In each stack of a switchable magnet, a turning disc magnet hangs 1.0 mm above a fixed one, both 70 mm across, inside a steel bore of 71 mm. Something must lie on the fixed magnet to keep the two brittle faces apart: during assembly the upper magnet is let down onto it and turns there by itself to its rest position, and afterwards it must run at least 0.4 mm clear. Temperatures reach 150 °C, and the yearly need is 600.

The upper magnet has to slide round under its own pull, so the disc is PTFE, which is slippery, non-magnetic and stands 150 °C.

Thickness splits the 1.0 mm gap: 0.5 mm of sheet leaves 0.5 mm of running clearance.

Diameter is settled by heat. PTFE grows by about 1.4 x 10⁻⁴ per K, so over 130 K a 69.5 mm disc gains 1.3 mm and reaches 70.8 mm, just inside the 71 mm bore. A disc cut to the magnet's 70 mm would reach 71.3 mm, jam and buckle up into the rotor.

It is a plain round, laser cut from sheet. It needs no fixing: the bore keeps it central and the magnet above keeps it from leaving.

The part in CadQuery (millimetres):

```python
"""Separator. The upper magnet stands on it during assembly, until it is drawn up to its running height."""

import cadquery as cq

SEPARATOR_D = 69.5
SEPARATOR_T = 0.5

result = cq.Workplane("XY").circle(SEPARATOR_D / 2).extrude(SEPARATOR_T)
```
